Inside the hollow first joint of a robot arm, a bundle of leads about 40 mm thick rises past a gear tube that spins at up to 920 rpm. A fixed guard has to keep the two apart and form the inner wall of the grease room round the gears. It goes in from below, through a 55 mm bore in the base's deck, which is 20 thick and has four M5 threads on a 71 circle underneath.

Heights are from the deck's underside. The spinning tube has a 60 mm bore. A standard 55 × 72 × 8 shaft seal sits in the turning upper casting from 140 to 148, where that casting swings ±165° at 25 rpm; its floor is at 170. No grease may leak down through the deck. 200 pieces a year are needed.

The seal sets the outside at 55 and asks for a hard, smooth surface, so this is C45, turned from hollow bar, hardened and ground. The ground diameter is 54.96, which also slides into the deck's bore and leaves 2.5 all round to the spinning tube.

A bore of 48 gives the leads room to twist and leaves a 3.5 wall; its ends are chamfered so that they don't cut the leads. The tube rises 166, which puts the seal well below its tapered tip and ends 4 under the floor of the upper casting. The tube enters the seal against the lip, and a 55 seal then needs a tip of about 51. A short chamfer to 53.5 would be 2.5 too wide and could fold the lip, and grease would then leak. So the taper runs from 54.96 at 160.5 to 51 at 166, which is 20° a side and leaves a rim of 0.5 at the bore's chamfer.

Below is a flange 84 across and 6 thick, with four 5.5 holes for the deck's threads. A groove from 8 to 10.8 above it lies inside the deck's bore and takes a 2 mm O-ring, which closes the grease room at the bottom. The wall under that groove is still 1.9.

CAD program (FreeCAD, mm):

```python
"""J1 sleeve."""

import math
import FreeCAD as App
import Part
from FreeCAD import Vector

CLEAR = {3: 3.4, 4: 4.5, 5: 5.5, 6: 6.6, 8: 9, 10: 11, 12: 13.5, 16: 18}
FIT = 0.04


def polar(r, angle):
    return r * math.cos(math.radians(angle)), r * math.sin(math.radians(angle))


def circle(pcd, count, start=0):
    return [polar(pcd / 2, start + 360 * k / count) for k in range(count)]


SLEEVE_D, SLEEVE_BORE, SLEEVE_FLANGE, SLEEVE_FLANGE_T, SLEEVE_L = 55, 48, 84, 6, 166
SLEEVE_GROOVE = SLEEVE_D - 3.2, 8, 10.8  # for an O-ring of 2 that closes the J1 gear's grease room below: root, from, to
SLEEVE_TIP = 51, 5.5  # the taper that opens the shaft seal's lip: diameter at its end, and length
SLEEVE_HOLES = circle(71, 4)


def half_section(*points):
    """The sketch of a turned piece, from (diameter, z) corners."""
    corners = [Vector(d / 2, 0, z) for d, z in points]
    return Part.Face(Part.makePolygon(corners + corners[:1]))


def tube(d, hole, z0, z1):
    base = Vector(0, 0, z0)
    return Part.makeCylinder(d / 2, z1 - z0, base).cut(Part.makeCylinder(hole / 2, z1 - z0, base))


d = SLEEVE_D - FIT
sleeve = half_section((SLEEVE_BORE + 4, -SLEEVE_FLANGE_T), (SLEEVE_FLANGE, -SLEEVE_FLANGE_T), (SLEEVE_FLANGE, 0), (d, 0), (d, SLEEVE_L - SLEEVE_TIP[1]), (SLEEVE_TIP[0], SLEEVE_L),
                      (SLEEVE_BORE + 2, SLEEVE_L), (SLEEVE_BORE, SLEEVE_L - 1), (SLEEVE_BORE, 2 - SLEEVE_FLANGE_T)).revolve(Vector(0, 0, 0), Vector(0, 0, 1), 360)
sleeve = sleeve.cut(tube(SLEEVE_FLANGE, *SLEEVE_GROOVE))
for x, y in SLEEVE_HOLES:
    sleeve = sleeve.cut(Part.makeCylinder(CLEAR[5] / 2, SLEEVE_FLANGE_T, Vector(x, y, -SLEEVE_FLANGE_T)))

result = sleeve
Part.show(result)
```
